The tilt drive of a test stand turns a large toothed ring through this gear. Datum: the shoulder of the gearbox's shaft.

- Ring: 164 outer teeth, module 6, 20 degrees, from 38 to 84 mm; centre distance 564 mm.
- Shaft: 60 mm in diameter, 67 mm long, key 18 x 11 x 63, M12 thread in its end; a washer 70 mm across and 12 thick is supplied.
- The gear is fitted to the gearbox first, then both go through a 180 mm hole in a plate that ends at 31 mm.
- A disc 1,060 mm across is bolted to the ring's face at 84 mm and turns with it; its rim comes within 34 mm of the gear's axis, so it passes over the teeth.
- A guard's wall stands at 95 mm.
- Torque 1,140 N m, half as much again at peak, in both directions, at 8 rpm.
- Greased by brush; it should last as long as the stand.
- Two a year.

The centre distance fixes the tooth count: 2 x 564 / 6 - 164 = 24 teeth, with a tip diameter of 156, which passes the 180 mm hole.

The tooth force is 1,140 / 0.072 = 15.8 kN. The teeth are 44 mm wide, from 36 to 80 mm, and 42 of that meets the ring. Root stress is 15,800 / (42 x 6 x 0.337) = 186 MPa, and 280 at peak. Case-hardened 16MnCr5 carries this and resists wear at slow speed with brushed grease. The blank is turned, broached and hobbed with a standard cutter; the bore is ground after hardening.

A hub of 90 mm, 36 long, bridges the plate and leaves 10.6 mm of wall over the keyway. At the free end a recess 72 mm wide and 12 deep takes the washer, so nothing stands out towards the disc or the guard. The gear ends at 80 mm, 4 mm short of the disc, and must not be made longer. The recess's floor lies 1 mm past the shaft's end, so the washer clamps the gear. The teeth's outer ends are chamfered by 2 mm.

The part in CadQuery (millimetres):

```python
"""Pinion."""

import math
import cadquery as cq

KEY_PLAY = 0.06  # of a parallel key in its hub, D10


def polar(radius, angle):
    return radius * math.cos(math.radians(angle)), radius * math.sin(math.radians(angle))


MODULE = 6
PINION_TEETH = 24
BACKLASH = 0.3
PINION_BORE, PINION_L, PINION_FACE, PINION_HUB, PINION_BLEND = 60, 80, 44, 90, 3
PINION_KEY, PINION_KEYWAY = (18, 11, 63), 34.4  # DIN 6885 A
END_WASHER_D, END_WASHER_T = 70, 12


def half_section(points):
    """A turned piece's half section, as (diameter, z)."""
    return cq.Workplane("XZ").polyline([(d / 2, z) for d, z in points]).close()


def half_tooth(teeth, radius):
    """Half the angle that an involute tooth of 20 degrees takes up at a radius."""
    pitch, angle = MODULE * teeth / 2, math.radians(20)
    lean = math.acos(min(pitch * math.cos(angle) / radius, 1))
    return math.degrees((math.pi * MODULE / 2 - BACKLASH) / (2 * pitch) + math.tan(angle) - angle - math.tan(lean) + lean)


def pinion_teeth():
    """Involute flanks on the root fillets that the hob leaves; they run out past the blank."""
    pitch, step = MODULE * PINION_TEETH / 2, 360 / PINION_TEETH
    base, root, tip = pitch * math.cos(math.radians(20)), pitch - 1.25 * MODULE, pitch + 1.1 * MODULE
    flank = [(r, half_tooth(PINION_TEETH, r)) for r in (base + (tip - base) * (k / 5)**1.5 for k in range(6))]
    blend = [(r, flank[0][1] + math.degrees(out * MODULE / r)) for r, out in ((root, 0.37), (root + 0.15 * MODULE, 0.125))] + flank[:1]
    sketch = cq.Workplane("XY").moveTo(*polar(root, -blend[0][1]))
    for k in range(PINION_TEETH):
        blend_up, flank_up = [[polar(r, k * step - a) for r, a in part] for part in (blend, flank)]
        blend_down, flank_down = [[polar(r, k * step + a) for r, a in reversed(part)] for part in (blend, flank)]
        sketch = (
            sketch.threePointArc(*blend_up[1:])
            .spline(flank_up[1:], includeCurrent=True)
            .lineTo(*flank_down[0])
            .spline(flank_down[1:], includeCurrent=True)
            .threePointArc(*blend_down[1:])
            .threePointArc(polar(root, (k + 0.5) * step), polar(root, (k + 1) * step - blend[0][1]))
        )
    return sketch.close()


PINION_TIP = MODULE * (PINION_TEETH + 2)
PINION_OUTSIDE = [(PINION_HUB - 2, 0), (PINION_HUB, 1), (PINION_HUB, PINION_L - PINION_FACE - PINION_BLEND), (PINION_HUB + 2 * PINION_BLEND, PINION_L - PINION_FACE),
                  (PINION_TIP, PINION_L - PINION_FACE), (PINION_TIP, PINION_L - 2), (PINION_TIP - 4, PINION_L)]
PINION_INSIDE = [(END_WASHER_D + 2, PINION_L), (END_WASHER_D + 2, PINION_L - END_WASHER_T), (PINION_BORE, PINION_L - END_WASHER_T), (PINION_BORE, 0)]

keyway = cq.Workplane("XY").box(PINION_KEYWAY, PINION_KEY[0] + KEY_PLAY, PINION_L, centered=(False, True, False))

result = (
    half_section(PINION_OUTSIDE + PINION_INSIDE)
    .revolve(360, (0, 0), (0, 1))
    .intersect(pinion_teeth().extrude(PINION_L))
    .cut(keyway)
)
```
